- The fixed half of a mount that lets a cutting torch tip off when it is struck, then seats it again in the same place.
- Datum: the holder's top face and the torch's axis. The holder has a 74 mm hole, and M5 screws from below on a 90 mm circle at 30°, 150° and 270°, reaching 10 mm up.
- Above sits a steel ring, 110 mm across, its underside at 20.4 mm. Three 10 mm balls stand 4 mm out of it, at the same angles and circle.
- Available: pot magnets 16 x 4.5 mm, 40 N each across a 0.5 mm gap. The mount must hold at least 5 N m.
- Two M8 switches sense the ring. They come up through 10 mm holes in the holder, on the same 90 mm circle at 90° and 330°.
- The 45 mm torch barrel passes through and needs room to swing.
- Dust, heat and repeated knocks; 40 a year.

The ring tips about a line through two balls, 22.5 mm from the axis. Six magnets hold 6 x 40 x 0.0225 = 5.4 N m, so six pockets, 16.1 mm wide, sit on the 90 mm circle between the balls and the switches. They are 4.8 mm deep, which leaves 0.2 mm for glue and puts the magnets just below the face.

The base is 20 mm high, 0.4 mm short of the ring, so only the balls touch. They rest in three 90° cones. Each cone continues into an M5 thread for the screw from below, so one hole does two jobs.

The balls strike small areas, so the cones are case-hardened to 59 HRC, 0.6 mm deep. All else is coated against carburising: the case would go right through the threads, and through the top edge outside the magnets, which is only 0.95 mm thick at the chamfer, and knocks would crack them. The part is ground underneath to sit flat. It is turned and bored, then drilled on the mill.

The 68 mm bore leaves 11.5 mm round the barrel. Any larger and the 3 mm wall behind the magnets would get thin.

The part in build123d (millimetres):

```python
"""Breakaway base. Six magnets and three cone seats, with a screw's thread under each seat"""

import math
from build123d import *

BREAKAWAY_BORE = 68
BREAKAWAY_D = 110
BREAKAWAY_PCD = 90
BREAKAWAY_H = 20
BREAKAWAY_GAP = 0.4
BALL_D = 10
BALL_SINK = 6
MAGNET = (16, 4.5)
MAGNET_GAP = 0.5
Z = Vector(0, 0, 1)
CUT = Mode.SUBTRACT
DOWNWARD = (Align.CENTER, Align.CENTER, Align.MAX)


def circle(d, angles, z=0, x=0, y=0):
    return [(x + d / 2 * math.cos(math.radians(a)), y + d / 2 * math.sin(math.radians(a)), z) for a in angles]


def facing(way, points, along=None):
    """Places whose z axis is way."""
    return [Location(Plane(p, x_dir=along, z_dir=way)) for p in points]


def hole(way, points, d, depth):
    """Holes into the face that looks along way."""
    with Locations(*facing(way, points)):
        Cylinder(d / 2, depth, align=DOWNWARD, mode=CUT)


def countersunk(way, points, d, depth, head):
    hole(way, points, d, depth)
    with Locations(*facing(way, points)):
        Cone(d / 2, head / 2, (head - d) / 2, align=DOWNWARD, mode=CUT)


def outline(plane, points):
    """A sketch through points (u, v) or (u, v, corner radius)."""
    with BuildSketch(plane) as sketch:
        Polygon(*[p[:2] for p in points], align=None)
        for u, v, radius in (p for p in points if len(p) == 3 and p[2]):
            fillet(sketch.vertices().sort_by_distance((u, v))[0], radius)
    return sketch.sketch


def lathe(points):
    """A half section (radius, z), to be revolved about Z."""
    return outline(Plane.XZ, points)


MAGNET_ANGLES, BALL_ANGLES, COLLISION_ANGLES = range(0, 360, 60), (30, 150, 270), (330, 90)
BALL_Z = BREAKAWAY_H + BREAKAWAY_GAP + BALL_SINK - BALL_D / 2
BALL_SEAT_D = 2 * (BREAKAWAY_H - BALL_Z) + BALL_D * math.sqrt(2)
MAGNET_BED = 0.2  # the magnets are glued in while they cling to the seated ring through a shim as thick as their gap
MAGNET_Z = BREAKAWAY_H + BREAKAWAY_GAP - MAGNET[1] - MAGNET_GAP


def ring_section(bore, height):
    r = BREAKAWAY_D / 2
    return [(bore / 2, 0), (r - 1, 0), (r, 1), (r, height - 1), (r - 1, height), (bore / 2, height)]


with BuildPart() as base:
    revolve(lathe(ring_section(BREAKAWAY_BORE, BREAKAWAY_H)), Axis.Z)
    hole(Z, circle(BREAKAWAY_PCD, MAGNET_ANGLES, BREAKAWAY_H), MAGNET[0] + 0.1, BREAKAWAY_H - MAGNET_Z + MAGNET_BED)
    countersunk(Z, circle(BREAKAWAY_PCD, BALL_ANGLES, BREAKAWAY_H), 5, BREAKAWAY_H, BALL_SEAT_D)
    hole(Z, circle(BREAKAWAY_PCD, COLLISION_ANGLES, BREAKAWAY_H), 8, BREAKAWAY_H)

result = base.part
```
